One technician must be able to open the deck of a pallet shuttle by hand to reach its energy store and controls. This lid closes the opening. Its datum is the opening's centre, with x across the vehicle and y along it.

- Opening 472 × 904 mm in a 4 mm sheet; the lid should lie flush.
- Ledges under both short edges, and under part of the edge at +x.
- Two hinges, 62 mm long, pin at x = −235.5 in the top surface, y = ±185; leaves below the lid, M4 threads at x = −222.5, 20 mm either side of each hinge's middle.
- Two slide latches, bodies 67 × 48 mm, fitted from below at (190, ±249), M4 threads 31 mm either side.
- Recessed handle at (180, 0): bowl 62 × 112 mm, screw pattern 72 × 123 mm.
- Pallets pass above without touching.
- 200 a year.

Lifting by hand decides the material. A 470 × 900 × 4 mm plate in aluminium 5052 weighs about 4.4 kg once its openings are cut. The handle is 415 mm from the hinge pin, so it takes 4.4 × 9.81 × 235/415 = 24 N plus the fittings. Steel would need nearly three times that.

The 4 mm thickness equals the deck's, so the lid lies flush on its ledges. Gaps are 1 mm at the sides and 2 mm at the ends.

The lid is a flat laser-cut blank. Two notches on the hinge side let the knuckles rise through the sheet. Rectangular openings take both latches, with 0.3 mm around each, and the handle's bowl. Hinge and latch screws are countersunk M4, since their threads are in the fittings below. The handle lies on top, so its four M4 threads are in the lid itself.

The model, in FreeCAD:

```python
"""Hatch. The opening's centre lies at x = 0, y = 130 here, and z = 0 is the lid's underside."""

import FreeCAD as App
import Part
from FreeCAD import Vector

CLEAR = {3: 3.4, 4: 4.5, 5: 5.5, 6: 6.6, 8: 9, 10: 11, 12: 13}
SINK = 2.24  # ISO 10642: head diameter over thread diameter
DECK_T = 4
HATCH_W = 470
HATCH_L = 900
HATCH_Y = 130
HATCH_GAP = 1
HINGE_X = -(HATCH_W + HATCH_GAP) / 2
HINGE_Y = 185
HINGE_L = 62
HINGE_SCREWS = (13, 20)
HINGE_NOTCH = 4.5
LATCH_X = 190
LATCH_Y = 249
LATCH_L = 67
LATCH_W = 48
LATCH_SCREW_Y = 31
HATCH_HANDLE_X = 180
HANDLE_SCREWS = (123, 72)
BOWL_L = 112
BOWL_W = 62


def plate(wide, high, x, y, r=0):
    """A plate of the deck's thickness, centred on (x, y), with its corners rounded to r."""
    s = Part.makeBox(wide, high, DECK_T, Vector(x - wide / 2, y - high / 2, 0))
    if r:
        s = s.makeFillet(r, [e for e in s.Edges if e.BoundBox.ZLength > DECK_T / 2])
    return s


def grid(wide, high, x=0, y=0):
    return [(x + a * wide / 2, y + b * high / 2) for a in (-1, 1) for b in (-1, 1)]


def holes(piece, points, z, d, depth, sink=0):
    """The piece with holes down from the level z at (x, y); sink: a 90 degree countersink."""
    piece = piece.cut([Part.makeCylinder(d / 2, depth, Vector(x, y, z - depth)) for x, y in points])
    if sink:
        h = (sink - d) / 2
        piece = piece.cut([Part.makeCone(d / 2, sink / 2, h, Vector(x, y, z - h)) for x, y in points])
    return piece


HINGE_YS, LATCH_YS = (HATCH_Y - HINGE_Y, HATCH_Y + HINGE_Y), (HATCH_Y - LATCH_Y, HATCH_Y + LATCH_Y)
FIXED_LEAF_SCREWS = [(HINGE_X - HINGE_SCREWS[0], y + s * HINGE_SCREWS[1]) for y in HINGE_YS for s in (-1, 1)]
MOVING_LEAF_SCREWS = [(2 * HINGE_X - x, y) for x, y in FIXED_LEAF_SCREWS]
LATCH_SCREWS = [(LATCH_X, y + s * LATCH_SCREW_Y) for y in LATCH_YS for s in (-1, 1)]
HATCH_HANDLE_HOLES = grid(*HANDLE_SCREWS[::-1], HATCH_HANDLE_X, HATCH_Y)

hatch = plate(HATCH_W, HATCH_L, 0, HATCH_Y, 4)
cutouts = [plate(2 * HINGE_NOTCH, HINGE_L + 2, HINGE_X, y) for y in HINGE_YS]
cutouts += [plate(LATCH_L + 0.6, LATCH_W + 0.6, LATCH_X, y, 2) for y in LATCH_YS]
cutouts.append(plate(BOWL_W + 1, BOWL_L + 1, HATCH_HANDLE_X, HATCH_Y, 3))
hatch = hatch.cut(cutouts)
hatch = holes(hatch, MOVING_LEAF_SCREWS + LATCH_SCREWS, DECK_T, CLEAR[4], DECK_T, SINK * 4)
hatch = holes(hatch, HATCH_HANDLE_HOLES, DECK_T, 4, DECK_T)

result = hatch
Part.show(result)
```
